This part sits between the shells of a 16 A adapter. It houses a child-safety shutter and two live contacts, and backs the earth arms. 300,000 a year.

Datum: socket axis and seam, +z toward the user, y up; mm.

- Front shell: floor at z 0.4, 6 mm centre boss, squaring ribs at y 4.6.
- Rear shell: stops at z −25.1; collars end at z −8.8.
- Shutter: wings 25.6 x 5.8, 5.5 thick; stem 9.2 wide, from y −6.4 to 13.4. It slides 6 toward −y from rest. Pressed at one wing it must tilt, 1.2 at the tip, and lock.
- Its spring: 4 diameter, ending at y −13.4.
- Appliance's plug: pins of 4.8 diameter at x ±9.5, which pass through the tray into the contacts.
- Contacts at x ±9.5: 8.6 x 7, from z −23 to −9; ears 4.4 wide, 0.6 thick. They need 0.35 float in x and pull forward with 14 N.
- Earth arms: 3.5 wide, outer faces near y ±20.5; each pushes outward with 22 N at z −3.6.
- Switch, below the lower arm: live tabs from y −31.8 down, z −5.5 to 2.
- 3 mm between poles; 125 °C ball pressure; flame retardant.

Live contacts and a steady spring load call for a stiff plastic that creeps little: flame-retardant PBT with 30% glass. It is injection moulded, with the shutter's tray open to the front and the contact pockets to the back, so two mould halves form both.

The tray's floor is 1.1 thick. A rail 1.2 wide and 1.2 high carries the shutter at its middle, so one loaded wing drops. Catches 0.8 high then stand in its way; a level shutter clears them by 0.4.

The ears hang in notches 2.8 deep. These narrow at 10° to leave 0.35 each side, and so guide the contacts in and still let them float. Walls between the pockets and the centre boss separate the poles.

Each earth arm bears on a bar 5 high and 1.7 thick, spanning 5.6. The arm presses on the bar's front edge, so only the front half of the height is counted: bending is 22 × 5.6 / 4 / 1.2 = 26 MPa, still low for this plastic. Side walls 1.3 thick make a duct round each arm.

The part in CadQuery (millimetres):

```python
"""Contact carrier. The shutter's tray in front, the contacts' pockets behind, and a duct round each earth arm."""

import math
import cadquery as cq

FRONT = 19.5
DRAFT = 0.5
WALL = 2
RIB = 1.3
FIT = 0.1
PLAY, SLIDE, LEAD_IN = 0.2, 0.3, 10  # clearances a side, and the angle of a mouth
WELL_DEEP = 17.5
HOLE_D = 5.5
PITCH = 19
SLOT_W = 5.6
FLOOR = FRONT - WELL_DEEP
FLOOR_BACK = FLOOR - 1.6
PINS = [(-PITCH / 2, 0), (PITCH / 2, 0)]
BOSS_D = 6
BACKING_Y, BACKING_R, BACKING_H = 20.5, 22.2, 5  # each arm bears on the front edge of a bar in the carrier's duct
CONTACT_T = 0.6
CONTACT_W = 7
CONTACT_Z = -23
EAR_W = 4.4
EAR_L = 5.5
FLOAT, EAR_SUNK = 0.35, 2  # it floats each way to centre itself on the pin, and its ears lie this deep in their notches
TRAVEL, RAMP, RAMP_L, RAMP_EDGE = 6, 45, 5, 0.5
WING_X = 12.8
WING_Y = 2.9
STEM_X = 4.6
STEM_TOP = 13.4
STEM_FOOT = -6.4
BAR = 1.2
TILT_ROOM, CATCH_H, CATCH_GAP, CATCH_W, CATCH_L = 1.2, 0.8, 0.5, 3, 1.5  # a ramp can rise or sink by TILT_ROOM
RAMP_H = RAMP_EDGE + RAMP_L * math.tan(math.radians(RAMP))
SHUTTER_Z = FLOOR_BACK - TILT_ROOM - RAMP_H
SPRING_D = 4
SPRING_FITTED = 9
SPRING_Y = -(BOSS_D / 2 + PLAY + BAR)
SPRING_END, TRAY, TRAY_X = SPRING_Y - SPRING_FITTED, SHUTTER_Z - TILT_ROOM, WING_X + SLIDE + PLAY
CARRIER_BACK = TRAY - 1.1
POCKET_X = 13.9
POCKET_Y = CONTACT_W / 2 + PLAY
SCREEN_X, SCREEN_Y = (SLOT_W + RIB) / 2, 21.8


def level(z):
    """The workplane at height z."""
    return cq.Workplane("XY", origin=(0, 0, z))


def tray_room(wall):
    """The cross-shaped room for the shutter and its spring, grown by wall."""
    room = cq.Sketch()
    for x, low, high in ((TRAY_X, -WING_Y - TRAVEL, WING_Y + SLIDE), (STEM_X + SLIDE, STEM_FOOT - TRAVEL - PLAY, STEM_TOP),
                         (SPRING_D / 2 + PLAY, SPRING_END, 0)):
        room = room.push([(0, (low + high) / 2)]).rect(2 * (x + wall), high - low + 2 * wall).reset()
    return room.clean().vertices().fillet(0.3)


carrier = level(CARRIER_BACK).placeSketch(tray_room(RIB)).extrude(FLOOR_BACK - CARRIER_BACK, taper=DRAFT)

# the ducts' sides; the shell closes the upper one
carrier = carrier.union(
    level(CARRIER_BACK)
    .center(0, -RIB / 2)
    .rarray(2 * SCREEN_X, 1, 2, 1)
    .rect(RIB, 2 * SCREEN_Y + RIB)
    .extrude(FLOOR_BACK - CARRIER_BACK, taper=DRAFT)
)

# the wall that shuts the lower one off from the switch's tabs
carrier = carrier.union(
    level(CARRIER_BACK)
    .center(0, -SCREEN_Y - RIB / 2)
    .rect(2 * SCREEN_X + RIB, RIB)
    .extrude(FLOOR_BACK - CARRIER_BACK, taper=DRAFT)
)

# bars that back the earth arms; the lower one is part of its duct's wall
bars = (
    level(CARRIER_BACK)
    .rarray(1, 2 * BACKING_Y + WALL, 1, 2)
    .rect(2 * SCREEN_X + RIB, WALL)
    .extrude(BACKING_H, taper=DRAFT)
)
carrier = carrier.union(bars.intersect(level(CARRIER_BACK).circle(BACKING_R).extrude(BACKING_H, taper=DRAFT)))

carrier = carrier.cut(
    level(FLOOR_BACK)
    .placeSketch(tray_room((FLOOR_BACK - SHUTTER_Z) * math.tan(math.radians(DRAFT))))
    .extrude(TRAY - FLOOR_BACK, taper=DRAFT)
)

# rail on which the shutter slides and can tilt
carrier = carrier.union(
    level(TRAY)
    .center(0, (STEM_TOP + SPRING_END) / 2)
    .rect(BAR, STEM_TOP - SPRING_END + RIB)
    .extrude(SHUTTER_Z - TRAY, taper=DRAFT)
)

# catches for a shutter tilted by one pin
carrier = carrier.union(
    level(TRAY)
    .center(0, -WING_Y - CATCH_GAP - CATCH_L / 2)
    .rarray(2 * (TRAY_X + PLAY) - CATCH_W, 1, 2, 1)
    .rect(CATCH_W, CATCH_L)
    .extrude(CATCH_H, taper=DRAFT)
)

# a pocket for each pole, and the screw's between them
pocket_end = CONTACT_Z - EAR_SUNK
carrier = carrier.union(
    level(CARRIER_BACK)
    .rarray(1, 2 * POCKET_Y + RIB - FIT, 1, 2)
    .rect(2 * POCKET_X, RIB - FIT)
    .extrude(pocket_end - CARRIER_BACK, taper=DRAFT)
).union(
    level(CARRIER_BACK)
    .rarray(BOSS_D + 2 * PLAY + RIB, 1, 2, 1)
    .rect(RIB, 2 * POCKET_Y + RIB)
    .extrude(pocket_end - CARRIER_BACK, taper=DRAFT)
)

# funnelled notches in which the contacts hang by their ears
carrier = carrier.cut(
    level(pocket_end)
    .pushPoints(PINS)
    .rect(EAR_W + 2 * (FLOAT + (EAR_SUNK + CONTACT_T) * math.tan(math.radians(LEAD_IN))), 2 * EAR_L)
    .extrude(EAR_SUNK + CONTACT_T + PLAY, taper=LEAD_IN)
)

carrier = carrier.cut(level(CARRIER_BACK).circle((BOSS_D + FIT) / 2).extrude(SHUTTER_Z - CARRIER_BACK))
carrier = carrier.cut(level(CARRIER_BACK).pushPoints(PINS).circle(HOLE_D / 2).extrude(SHUTTER_Z - CARRIER_BACK))

result = carrier
```
